This moving plate raises and lowers the arm of an RF probe. x is forward from its back face, y from its middle, z from the bench platen, with the slide 4 mm above its lowest place.

- Cheeks behind: forced apart by 90 N, on lips 0.5 mm high with outer faces at y ±13.5. M3 screws at y ±16, z 18.5 and 38.5.
- Fixed tongue: face at x -0.3, with a groove 10 mm wide to x -7.
- Drive: a screw at x -3.5 presses on a 3 mm ball, top at z 49.5. A 5 mm spring at x -4 lifts at z 44.5 with up to 14 N.
- Stop: a face at z 60, met after rising 8.5 mm.
- Arm: 3 N with its probe. Flange 6 mm thick, two M3 x 12 screws at y ±9.5, z 24.5; the arm covers z 28 to 38. It must come off with the slide left shut.
- 240 a year.

Arm and slide need separate screws, so that the arm comes off while the preload stays set. The arm has two threads of its own. The cheeks' screws go in from the front, with their heads sunk 3.2 mm because the arm partly covers the upper pair.

The plate is 7 mm thick. The arm's screws enter it by 12 - 6 = 6 mm and stop short of the tongue, which stands only 0.3 mm behind. Grooves 0.7 mm deep in the back take the cheeks' lips, and their outer walls carry the 90 N.

A lug 7 mm wide and 4 mm thick reaches back into the tongue's groove. The screw's ball is pressed into its top and the spring pushes from below, 0.5 mm off the screw's line, so the two hardly tilt the slide. The spring alone bends the lug's root by 14 N × 4 mm/18.7 mm³ = 3 N/mm².

Lug and plate are milled from one piece of 6061-T6 aluminium.

The part in OpenSCAD (millimetres):

```openscad
// Z plate. Here its back face lies at x = 42, not at 0 as in the list above; y and z are the same.

$fn = 96;

eps = 0.01;

PRESS = 0.02;  // on a pressed shaft
CLEAR = 3.4;  // M3, ISO 273
COUNTERBORE = 6;
SUNK = 3.2;  // a counterbore that just hides the head
NUT_SUNK = 3;
THRUST_BALL_D = 3;
BALL_PROUD = 1;
LUG_W = 7;
LUG_T = 4;
SLIDE_W = 40;
LIP_OUT = 13.5;
LIP_GROOVE_W = 3.2;
LIP_GROOVE_DEPTH = 0.7;
CHEEK_SCREW_Y = 16;
CHEEK_SCREWS_Z = [18.5, 38.5];
BODY_TOP = 51.5;
LEG_FRONT = 35;
Z_SCREW_X = 38.5;
PLATE_BACK = 42;
PLATE_FRONT = 49;
PLATE_UNDER = 13;
PLATE_T = PLATE_FRONT - PLATE_BACK;
PLATE_CHAMFER = 0.4;
Z_LUG_TOP = BODY_TOP - NUT_SUNK;
Z_LUG_UNDER = Z_LUG_TOP - LUG_T;
ARM_SCREWS = [for (side = [-1, 1]) [side * 19 / 2, 24.5]];

// A hole into the plate's front, at y and z.
module drill(at, d, depth) {
    translate([PLATE_FRONT + eps, at[0], at[1]])
        rotate([0, -90, 0])
            cylinder(d = d, h = depth + eps);
}

// A thrust ball is pressed in until it bears on the drill's cone of 140 degrees.
module ball_seat() {
    r = (THRUST_BALL_D - PRESS) / 2;
    slope = 20;
    cone = r * tan(slope);
    straight = THRUST_BALL_D / 2 * (1 + 1 / cos(slope)) - BALL_PROUD - cone;
    rotate_extrude()
        polygon([[0, -straight - cone], [r, -straight], [r, eps], [0, eps]]);
}

module counterbore(at) {
    drill(at, CLEAR, PLATE_T + eps);
    drill(at, COUNTERBORE, SUNK);
}

module plate_profile() {
    difference() {
        hull() {
            translate([PLATE_BACK + PLATE_CHAMFER, -SLIDE_W / 2])
                square([PLATE_T - 2 * PLATE_CHAMFER, SLIDE_W]);
            translate([PLATE_BACK, -SLIDE_W / 2 + PLATE_CHAMFER])
                square([PLATE_T, SLIDE_W - 2 * PLATE_CHAMFER]);
        }
        // lip grooves
        for (side = [-1, 1])
            translate([PLATE_BACK - eps, side * (LIP_OUT - LIP_GROOVE_W / 2) - LIP_GROOVE_W / 2])
                square([LIP_GROOVE_DEPTH + eps, LIP_GROOVE_W]);
    }
}

difference() {
    union() {
        translate([0, 0, PLATE_UNDER])
            linear_extrude(BODY_TOP - PLATE_UNDER)
                plate_profile();
        // lug
        translate([LEG_FRONT + 0.5, -LUG_W / 2, Z_LUG_UNDER])
            cube([PLATE_BACK - LEG_FRONT - 0.5 + eps, LUG_W, LUG_T]);
    }
    translate([Z_SCREW_X, 0, Z_LUG_TOP])
        ball_seat();
    for (side = [-1, 1], z = CHEEK_SCREWS_Z)
        counterbore([side * CHEEK_SCREW_Y, z]);
    for (at = ARM_SCREWS)
        drill(at, 3, PLATE_T + eps);
}
```
